- Passes a servo's torque from its shaft to a swinging bracket.
- Datum: z = 0 is 0.4 mm above the servo's cover boss, on the shaft axis.
- Shaft: steel 25-tooth spline, 5.9 mm over tips and 5.35 mm at roots. It passes through z = 0 and ends at z = 3.2, with an M3 thread in its end.
- Bracket: 2 mm sheet lying on the horn at z = 4.4, fixed by four M2.5 screws on a 14 mm circle. The leg's end is 20 mm wide with an 8 mm centre hole.
- The shaft screw's 5.6 mm head must fit in that hole and clamp the horn.
- Peak torque: 4.41 N m, reversing.
- Users remove it with a screwdriver. Dry indoor use, low mass, 10,000 a year.

The spline is the critical contact. It engages over 2.6 mm. The teeth are 0.275 mm deep, of which 0.05 mm of play in diameter leaves 0.25 mm in contact, so 25 teeth give about 16 mm² of flank. At a 2.8 mm radius, 4.41 N m makes 1570 N, or 97 MPa. Aluminium 6061-T6 yields near 276 MPa, so steel isn't needed.

The horn is turned from bar, and the spline is broached with 0.05 mm of play so that users can pull it off. Behind the spline a groove 6.4 mm wide and 0.6 mm long gives the broach a place to run out. The remaining 1.2 mm floor takes the shaft screw's clamping force.

The rim is 20 mm across, like the bracket's leg, and 2.5 mm thick. That gives each M2.5 screw about five turns of thread for its 4.41/(4 × 0.007) = 158 N. Below the rim the hub narrows to 9 mm to save mass. The horn is tumbled and anodised.

CAD program (FreeCAD, mm):

```python
"""Driven horn."""

import math
import FreeCAD as App
import Part
from FreeCAD import Vector

FLOAT = 0.1
SPLINE_TEETH, SPLINE_D, SPLINE_ROOT_D, SPLINE_PLAY = 25, 5.9, 5.35, 0.05  # the 25T servo spline
SPLINE_Z = 21.3
SHAFT_TOP = 24.6
CHIP_GROOVE_D, CHIP_GROOVE_W = 6.4, 0.6  # behind the horn's spline, where the broach runs out
HORN_D, HORN_T, HORN_PCD = 20, 2.5, 14
HORN_HUB_D = 9
HORN_EDGE, HORN_BACK_EDGE = 0.2, 0.4
SHEET = 2
LONG_SPAN = 55.6
HORN_FACE = LONG_SPAN / 2 - SHEET
on_circle = lambda d, angles: [Vector(d / 2 * math.cos(math.radians(a)), d / 2 * math.sin(math.radians(a)), 0) for a in angles]
HORN_SCREWS = on_circle(HORN_PCD, (0, 90, 180, 270))


def spline_face(play=0):
    """The 25T servo spline: straight serrations with a land at tip and root."""
    step = 360 / SPLINE_TEETH
    tooth = ((SPLINE_ROOT_D, -0.4), (SPLINE_D, -0.1), (SPLINE_D, 0.1), (SPLINE_ROOT_D, 0.4))
    points = [on_circle(d + play, [(k + share) * step])[0] for k in range(SPLINE_TEETH) for d, share in tooth]
    return Part.Face(Part.makePolygon(points + points[:1]))


def section(*points):
    """Half a section of a round piece, from (diameter, height) points."""
    corners = [Vector(d / 2, 0, z) for d, z in points]
    return Part.Face(Part.makePolygon(corners + corners[:1]))


HORN_Z = SPLINE_Z + FLOAT
HORN_H = HORN_FACE - HORN_Z
HORN_SOCKET = SHAFT_TOP - HORN_Z


def horn_outline(hub_d, height):
    """From the hub's end (z = 0) to the face that the bracket lies on."""
    back = height - HORN_T
    return [(hub_d - 2 * HORN_EDGE, 0), (hub_d, HORN_EDGE), (hub_d, back), (HORN_D - 2 * HORN_BACK_EDGE, back), (HORN_D, back + HORN_BACK_EDGE),
            (HORN_D, height - HORN_EDGE), (HORN_D - 2 * HORN_EDGE, height)]


def hole(d, place):
    return Part.makeCylinder(d / 2, HORN_H + 2, place - Vector(0, 0, 1))


horn = section((0, 0), *horn_outline(HORN_HUB_D, HORN_H), (0, HORN_H)).revolve(Vector(0, 0, 0), Vector(0, 0, 1), 360)
horn = horn.cut(spline_face(SPLINE_PLAY).extrude(Vector(0, 0, HORN_SOCKET)))
horn = horn.cut(Part.makeCylinder(CHIP_GROOVE_D / 2, CHIP_GROOVE_W, Vector(0, 0, HORN_SOCKET - CHIP_GROOVE_W)))
horn = horn.removeSplitter()
horn = horn.cut(hole(3.2, Vector(0, 0, 0)))
for place in HORN_SCREWS:
    horn = horn.cut(hole(2.5, place))  # M2.5

result = horn.removeSplitter()
Part.show(result)
```
